This single piece closes a 96-well polypropylene storage plate, is sampled through by needle, then is peeled off and discarded. Datum: plate centre, at the level of the well rims.

- Wells: centres at x = ±4.5 to ±49.5 and y = ±4.5 to ±31.5 mm, every 9 mm; round mouths of 6.85 to 7.0 mm; flat rims. Seen from above, H1 is at (-49.5, -31.5).
- Room: x within ±60.9, y within ±39.7, at most 2 mm above the rims.
- Pressure: up to 75 kPa in a well at 55 °C, or 2.9 N outwards, on dry and wet rims.
- Closing: by thumb, at most 40 N a press, without heat or glue.
- Needles: 0.5 to 1.3 mm, piercing at under 10 N.
- Removal: by hand, at most 15 N.
- Its way round must be visible.
- Media: water, ethanol, isopropanol, DMSO; -20 to +55 °C; no autoclaving.
- Quantity: 500,000 a year.

Pressing on by thumb calls for a limp sheet, so that only a few wells close at a time. I mould it in TPE with a 1 mm web and 96 hollow plugs.

Each plug is 7.3 mm across at the foot, which leaves 0.3 mm of interference even in a 7.0 mm mouth. Its 0.7 mm wall yields easily. A 20° nose centres it. The low crown flattens under well pressure and spreads the band; an R1.5 corner inside the pocket carries that spread.

The needle enters through a chamfered pocket and cuts only the 0.7 mm crown.

A notch in one end leaves two corner tabs, so peeling starts at one plug instead of eight. A cut corner marks H1.

Parting at the back of the web keeps the mould line off the sealing bands. Bands and pockets have 0.5° of draft, the outer edge 3°.

Warm pressure remains the weak spot: plugs can creep out on wet rims, and perhaps on dry ones where a small plug meets a wide mouth.

CAD program (CadQuery, mm):

```python
"""Mat, lying plugs up with the back of its web on z = 0. In use it is turned over about X, and the face at z = 1 lands on the well rims."""

import cadquery as cq
from math import cos, radians, sin, sqrt, tan

PITCH = 9
COLUMNS, ROWS = 12, 8
LENGTH, WIDTH = 120.5, 78
WEB = 1  # thickness
EDGE_DRAFT = 3
CORNER_R = 2.5
CUT_X, CUT_Y = 1.5, 3  # the cut corner lies at well H1 in use
NOTCH_DEPTH, NOTCH_FLOOR, NOTCH_MOUTH = 5, 44, 55  # leaves a peel tab on each side
BLEND_R = 1  # at the notch and the cut corner
WELL_D = 6.9  # round-well polypropylene storage plates, with mouths of 6.85 to 7.0
INTERFERENCE = 0.4  # on the diameter, taken up as ring strain in the wall
PLUG_D = WELL_D + INTERFERENCE  # the band meets the web square, so that the web lands on the rims
BAND, NOSE, CROWN = 1.9, 0.8, 0.3  # heights, from the web up
DRAFT = 0.5  # of band and pocket
NOSE_ANGLE = 20  # to the axis
KNEE_R, SHOULDER_R = 1, 0.7  # at the foot and the top of the nose
WALL = 0.7  # of the band, and of the crown that the needle pierces
POCKET_R = 1.5  # stiffens the corner through which the crown spreads the band
MOUTH_CHAMFER = 0.5  # leads a needle in
PLUG_HEIGHT = BAND + NOSE + CROWN
HEIGHT = WEB + PLUG_HEIGHT
POCKET_D, POCKET_DEPTH = PLUG_D - 2 * WALL, HEIGHT - WALL
NOTCH_X = LENGTH / 2 - NOTCH_DEPTH


def crowned_boss(d, foot, flanks):
    """A round on z = foot with a low crown: a plug, or the pocket in it. flanks: (height, taper, radius at its top)."""
    half = cq.Workplane("XZ").moveTo(0, foot).lineTo(d / 2, foot)
    corner = cq.Vector(d / 2, foot)
    slopes = [radians(taper) for _, taper, _ in flanks]

    # flanks, with a round at each knee between them
    for (height, _, radius), slope, following in zip(flanks, slopes, slopes[1:]):
        corner += cq.Vector(-height * tan(slope), height)
        setback = radius * tan((following - slope) / 2)
        start = corner - cq.Vector(-sin(slope), cos(slope)) * setback
        end = corner + cq.Vector(-sin(following), cos(following)) * setback
        half = half.lineTo(start.x, start.y).tangentArcPoint((end.x, end.y), relative=False)

    # last flank, and the round that runs from it into the crown
    height, _, radius = flanks[-1]
    slope = slopes[-1]
    corner += cq.Vector(-height * tan(slope), height)
    apex = cq.Vector(0, corner.y + CROWN)
    crown_r = (corner.x**2 + CROWN**2) / (2 * CROWN)
    crown_centre = apex - cq.Vector(0, crown_r)
    up, inward = cq.Vector(-sin(slope), cos(slope)), cq.Vector(-cos(slope), -sin(slope))
    offset = corner + inward * radius - crown_centre
    along = offset.dot(up)
    slide = -along + sqrt(along**2 - offset.dot(offset) + (crown_r - radius) ** 2)
    start = corner + up * slide
    end = crown_centre + (offset + up * slide) * (crown_r / (crown_r - radius))
    return (
        half.lineTo(start.x, start.y)
        .tangentArcPoint((end.x, end.y), relative=False)
        .tangentArcPoint((apex.x, apex.y), relative=False)
        .close()
        .revolve(360, (0, 0, 0), (0, 1, 0))
    )


x, y = LENGTH / 2, WIDTH / 2
plug = crowned_boss(PLUG_D, WEB, [(BAND, DRAFT, KNEE_R), (NOSE, NOSE_ANGLE, SHOULDER_R)]).val()
pocket = crowned_boss(POCKET_D, 0, [(POCKET_DEPTH - CROWN, DRAFT, POCKET_R)]).val()

square_corners = "(>X and (>Y or <Y)) or (<X and <Y)"
outline = (
    cq.Sketch()
    .polygon([
        (-x, -y), (x, -y),
        (x, -NOTCH_MOUTH / 2), (NOTCH_X, -NOTCH_FLOOR / 2),
        (NOTCH_X, NOTCH_FLOOR / 2), (x, NOTCH_MOUTH / 2),
        (x, y), (CUT_X - x, y), (-x, y - CUT_Y), (-x, -y),
    ])
    .vertices(f"not ({square_corners})").fillet(BLEND_R)
    .reset()
    .vertices(square_corners).fillet(CORNER_R)
    .reset()
)

wells = cq.Workplane("XY").rarray(PITCH, PITCH, COLUMNS, ROWS)
mat = (
    cq.Workplane("XY")
    .placeSketch(outline)
    .extrude(WEB, taper=EDGE_DRAFT)
    .union(wells.eachpoint(lambda loc: plug.moved(loc)))
    .cut(wells.eachpoint(lambda loc: pocket.moved(loc)))
)
mouths = mat.faces("<Z").edges().filter(lambda edge: edge.IsClosed())

result = mouths.chamfer(MOUTH_CHAMFER)
```
